The fixed foot of a bench-top robot arm carries the first joint and takes in the supply. Datum: table plane z = 0, on the joint's vertical axis.

- Table: four M8 bolts with ISO 7089 washers at 45°, 135°, 225° and 315°, and two 6 mm dowels at 90° and 270°, all on a 120 mm circle.
- Joint: a Ø79.96 spigot, 15.5 long, enters from above; the mouth is at z = 97.5. Twelve radial M3 countersunk screws at z = 93.8, from 15°; one M2.5 at z = 85, 90°.
- A rubber band sits on Ø87 from z = 89 to the mouth.
- Socket: M24 × 1.5, Ø32 flange, at 0°, z = 24, seated 62 mm from the axis.
- Wires are threaded from below. A Ø103.4 × 2 plate then closes the opening, with four M3 screws on a 94 mm circle from 22.5°.
- Load: 107 N m, tilting or twisting.
- Indoors, splashes. 600 a year.

The part is a hollow bell with a wide foot, a narrow neck and bosses inside. At 600 a year, A356 gravity die cast on a sand core suits it; only seats, faces and holes are machined.

The foot is Ø140, since the bolt circle and washers already take 136 mm. The bolts stand in four scallops open to the outside, each with a Ø17 spot face on a 9 mm pad. Behind each scallop the wall bulges inward and stays about 5 mm thick. Tilting at 107 N m pulls the worst bolt with about 520 N, which is little for M8.

The lip round the mouth is 3.5 mm thick, so 1.7 mm of straight hole remains under each countersink. Below it the wall is 8.5 mm. The socket screws into a 10 mm boss behind a flat spot face.

Underneath, a 4 mm recess takes the 2 mm plate and its screw heads, so nothing touches the table. Foot and neck have 1.5° of draft.

The model, in build123d:

```python
"""Base."""

import functools
import math
from dataclasses import dataclass
from build123d import *

SHOULDER_HEIGHT = 157
CLEARANCE = {2: 2.2, 2.5: 2.7, 3: 3.4}
CSK_HEAD = {2.5: 5.6, 3: 6.72}
LEAD_IN = 0.5


@dataclass(frozen=True)
class Rear:
    """Brake, encoders and drive board behind the joint's motor; the base takes no size from them"""
    name: str
    shaft_end: float
    shaft_bore: float
    tube_d: float
    tube_bore: float
    hub_d: float
    wheel_d: float
    encoder_d: float
    station: float  # radius of the brake pin and the read heads
    notch_r: float  # radius at which the cap posts pass the board
    plug_r: float  # radius at which the power wires from the tube enter their plug
    phase_wire: float
    bearing: tuple  # of the wire tube: number, bore, over the inner ring, outside, width

    ring_d = property(lambda r: r.hub_d + 8)
    leg_r = property(lambda r: r.station + 1.5)
    wall_r = property(lambda r: r.station - 1.5)
    carrier_r = property(lambda r: r.notch_r - 5)
    board_r = property(lambda r: r.notch_r - 0.5)
    tie_r = property(lambda r: r.plug_r - 4.5)


ARM = Rear("Arm", 19, 16, 15, 12, 23, 45, 39, 26, 36.5, 13.5, 1.8, (6702, 15, 16.8, 21, 4))


@dataclass(frozen=True)
class Size:
    """A joint: z along its axis toward the cap, x along the side port, the origin where the two cross."""
    name: str
    body_d: float
    port_d: float
    nose: float
    port: float
    rim: float
    top: float
    crown: float
    cap_angles: tuple
    cap_screw_r: float
    notch: float  # how far below the top the cap's screws seat
    lip: float
    gap: float
    lip_d: float
    seat_d: float
    seat: float
    cup_d: float
    screw: float
    screws: int
    frame: int
    reducer_d: float
    reducer: float
    spline_d: float
    spline: float
    flex_d: float
    brim_bore: float
    output_circle: float
    output_screws: int
    fixed_screws: int
    fixed_length: int
    flange: float
    stator_d: float
    stack: float
    air_d: float
    magnet_bore: float
    bearing: tuple  # number, bore, over the inner ring, outside, width
    wave_free: float  # free height of the wave spring that preloads the rotor's bearings
    clutch: tuple  # its wave spring: strip, and N as fitted
    rear: Rear

    nose_d = property(lambda s: s.port_d + 0.5)
    mouth = property(lambda s: s.port + s.lip)
    output = property(lambda s: s.nose + s.gap)
    spline_z = property(lambda s: 2 - s.nose)
    ring_z = property(lambda s: s.spline_z + s.spline + 1)
    brim_z = property(lambda s: s.spline_z + s.reducer)
    floor_z = property(lambda s: s.brim_z + s.flange)
    stack_z = property(lambda s: s.floor_z + 1.5 + WINDING)
    plate_z = property(lambda s: s.top - REAR_ROOM)
    lug_z = property(lambda s: s.top - LUG_BELOW)
    cap_post = property(lambda s: LUG_BELOW - s.notch - CAP_WALL)
    bore_ring_z = property(lambda s: s.floor_z - GROOVE_LAND - RETAINER)
    front_bearing_z = property(lambda s: s.bore_ring_z - s.bearing[4])
    rear_bearing_z = property(lambda s: s.plate_z - SHOULDER - WAVE_GAP - s.bearing[4])
    mouth_z = property(lambda s: s.spline_z - WEB - 1.5)  # of the wire tube
    fixed_circle = property(lambda s: s.reducer_d - 6)
    spline_o_ring = property(lambda s: (min(s.flex_d + 2, s.output_circle - 7), 1))  # bore and cord; both lie inside their screw circles
    brim_o_ring = property(lambda s: (s.fixed_circle - 11, 1.5))
    motor_d = property(lambda s: s.stator_d + 8)
    seal = property(lambda s: 3 if s.reducer_d - s.seat_d < 8 else 4)
    screw_z = property(lambda s: -CSK_HEAD[s.screw] / 2 - 0.35)


LARGE = Size("Large", body_d=98.5, port_d=97, nose=58, port=59, rim=41.5, top=66, crown=0, cap_angles=(45, 135, 225, 315), cap_screw_r=42,
             notch=5.5, lip=8.5, gap=1.5, lip_d=87, seat_d=80, seat=15.5, cup_d=69, screw=3, screws=12,
             frame=20, reducer_d=90, reducer=29, spline_d=70, spline=7.5, flex_d=52, brim_bore=70, output_circle=62, output_screws=12,
             fixed_screws=12, fixed_length=30, flange=4, stator_d=70, stack=22, air_d=43, magnet_bore=32, bearing=(6805, 25, 28.8, 37, 7),
             wave_free=4.2, clutch=(0.45, 80), rear=ARM)
CAP_WALL = 2
LOCATING, LOCATING_BEHIND, CSK_SUNK = 2.5, 4, 0.1  # the locating screw lies behind the band; the others under it
STOCK = 1.5
LUG_BELOW = 37.5
WEB = 5
WINDING = 4
REAR_ROOM = 46
SHOULDER = 1.5
WAVE_GAP = 1.5
GROOVE_LAND = 1.7
RETAINER = 0.8
FOOT_R, FOOT_HEIGHT, NECK_Z, BASE_BLEND, BASE_DRAFT = 70, 17, 79, 20, 1.5
BOLT_CIRCLE, BOLT_HOLE, PAD, SPOT_D, SPOT, SPOT_REACH = 120, 9, 10, 17, 1, 35  # four M8 bolts on ISO 7089 washers
POCKET_BACK, POCKET_WIDTH, POCKET_FLARE, POCKET_R, POCKET_BLEND = 52, 22, 16, 8, 1.5
SOCKET_Z = 24
SOCKET_SEAT = 62
SOCKET_D = 32
SOCKET_THREAD = (24, 1.5)
BASE_WALL = 5
SOCKET_BOSS = 52
OPENING_D = 84
COVER_D = 104
COVER_RECESS = 4
COVER_CIRCLE = 94
DOWEL_D, DOWEL_DEPTH, FOOT_EDGE = 6, 6, 0.5
BASE_MOUTH = SHOULDER_HEIGHT - LARGE.output
DOWN, UP = (Align.CENTER, Align.CENTER, Align.MAX), (Align.CENTER, Align.CENTER, Align.MIN)
sin, cos, tan = (lambda a, f=f: f(math.radians(a)) for f in (math.sin, math.cos, math.tan))


def section(*corners):
    """Half section for a revolve about z. A corner is (r, z), (r, z, chamfer) or (r, z, "R", radius)."""
    with BuildSketch() as outline:
        Polygon(*dict.fromkeys(c[:2] for c in corners), align=None)
        for r, z, *how in (c for c in corners if len(c) > 2):
            corner = outline.vertices().sort_by_distance((r, z, 0))[0]
            fillet(corner, how[1]) if how[0] == "R" else chamfer(corner, how[0])
    return Plane.XZ * outline.face()


def sink(d, depth):
    """A flat-bottomed hole from the current places downward."""
    Cylinder(d / 2, depth, align=DOWN, mode=Mode.SUBTRACT)


def polar(r, angle, z=0):
    return Rot(0, 0, angle) * Pos(r, 0, z)


def circle_of(d, count, z=0, start=0):
    return [polar(d / 2, start + 360 * k / count, z) for k in range(count)]


def radial(r, angle, z):
    """A place on a round face, its z pointing outward."""
    return polar(r, angle, z) * Rot(0, 90, 0)


FLIP = Rot(180, 0, 0)


def coupling_screws(s, r=None):
    return [radial(r or s.lip_d / 2 - CSK_SUNK, 360 * (k + 0.5) / s.screws, s.screw_z) for k in range(s.screws)]


def locating_screw(s, r=None):
    return radial(r or s.port_d / 2 - CSK_SUNK, 0, -s.lip - LOCATING_BEHIND)


def cut_seat(s, mouth):
    revolve(mouth * section((0, 0), (s.seat_d / 2 + LEAD_IN, 0), (s.seat_d / 2, -LEAD_IN), (s.seat_d / 2, -s.seat), (0, -s.seat)),
            Axis(mouth), mode=Mode.SUBTRACT)
    for places, d, outside in ((coupling_screws(s, s.lip_d / 2 + 0.1), s.screw, s.lip_d), ([locating_screw(s, s.port_d / 2 + 0.1)], LOCATING, s.port_d)):
        with Locations([mouth * at for at in places]):
            CounterSinkHole(CLEARANCE[d] / 2, CSK_HEAD[d] / 2 + CSK_SUNK + 0.1, (outside - s.seat_d) / 2 + 0.5, 90)


BASE_SEAT = Plane((0, 0, BASE_MOUTH), x_dir=(0, 1, 0), z_dir=(0, 0, 1)).location


def bolt_pocket(angle, wall):
    """The scallop over a foot bolt, or the bulge that it makes inside."""
    back, half, reach = POCKET_BACK - wall, POCKET_WIDTH / 2 + wall * 0.7, 30
    with BuildPart() as pocket:
        with BuildSketch(Plane(polar(0, angle, PAD - wall))) as plan:
            Polygon((back, -half), (back + reach, -half - reach * tan(POCKET_FLARE)), (back + reach, half + reach * tan(POCKET_FLARE)), (back, half), align=None)
            fillet(plan.vertices().group_by(Axis.X)[0], POCKET_R + wall)
        extrude(amount=NECK_Z - PAD + wall, taper=-1)
    return pocket.part


@functools.cache
def base_skin(stock=0):
    s, shoulder = LARGE, BASE_MOUTH - LARGE.lip
    pockets = [bolt_pocket(45 + 90 * k, 0) for k in range(4)]
    with BuildPart() as skin:
        revolve(section((0, -stock), (FOOT_R + stock * tan(BASE_DRAFT), -stock), (FOOT_R - FOOT_HEIGHT * tan(BASE_DRAFT), FOOT_HEIGHT, "R", BASE_BLEND),
                        (s.port_d / 2 + (shoulder - NECK_Z) * tan(BASE_DRAFT), NECK_Z, "R", BASE_BLEND),
                        (s.port_d / 2 - stock * tan(BASE_DRAFT), shoulder + stock), (s.lip_d / 2 + 1.5 * stock, shoulder + stock),
                        (s.lip_d / 2 + stock, BASE_MOUTH + stock), (0, BASE_MOUTH + stock)), Axis.Z)
        add(pockets, mode=Mode.SUBTRACT)
        flank = skin.faces().filter_by(lambda f: f.bounding_box().size.X > s.port_d)
        fillet(flank.edges().filter_by(lambda e: e.bounding_box().size.X < FOOT_R / 2 and min(abs(e.center().X), abs(e.center().Y)) > POCKET_WIDTH), POCKET_BLEND)
    return skin.part


@functools.cache
def base_room(beyond=1):
    neck, opening = LARGE.seat_d / 2 - 2 * STOCK, OPENING_D / 2 - STOCK
    bulges = [bolt_pocket(45 + 90 * k, BASE_WALL) for k in range(4)]
    with BuildPart() as room:
        revolve(section((0, -beyond), (opening, -beyond), (opening, PAD + 2), (FOOT_R - BASE_WALL - 0.5, PAD + 2, "R", 3),
                        (LARGE.port_d / 2 - BASE_WALL + 1, NECK_Z - 6, "R", 3), (neck, NECK_Z - 1), (neck, BASE_MOUTH + beyond), (0, BASE_MOUTH + beyond)), Axis.Z)
        add(bulges, mode=Mode.SUBTRACT)
        with BuildSketch(Plane.YZ.offset(SOCKET_BOSS)):
            with Locations((0, SOCKET_Z - 10)):
                SlotCenterToCenter(20, SOCKET_D + 10, rotation=90)
        extrude(amount=FOOT_R - SOCKET_BOSS, mode=Mode.SUBTRACT)
    return room.part


def cover_screws(z):
    return [at * FLIP for at in circle_of(COVER_CIRCLE, 4, z, 22.5)]


def dowel_holes():
    return [at * FLIP for at in circle_of(BOLT_CIRCLE, 2, 0, 90)]


with BuildPart() as piece:
    add(base_skin())
    add(base_room(), mode=Mode.SUBTRACT)
    chamfer(piece.faces().sort_by(Axis.Z)[0].outer_wire().edges(), FOOT_EDGE)
    with Locations(FLIP):
        sink(COVER_D, COVER_RECESS)
        sink(OPENING_D, PAD + 3)
    with Locations(cover_screws(COVER_RECESS)):
        sink(3, PAD + 2 - COVER_RECESS)
    with Locations(dowel_holes()):
        sink(DOWEL_D, DOWEL_DEPTH)
    with Locations(circle_of(BOLT_CIRCLE, 4, PAD, 45)):
        Cylinder(SPOT_D / 2, SPOT_REACH, align=UP, mode=Mode.SUBTRACT)
        sink(SPOT_D, SPOT)
        sink(BOLT_HOLE, PAD)
    with Locations(radial(FOOT_R + 1, 0, SOCKET_Z)):
        sink(SOCKET_D + 1, FOOT_R + 1 - SOCKET_SEAT)
        sink(SOCKET_THREAD[0], FOOT_R + 1 - SOCKET_BOSS)
    cut_seat(LARGE, BASE_SEAT)

result = piece.part
```
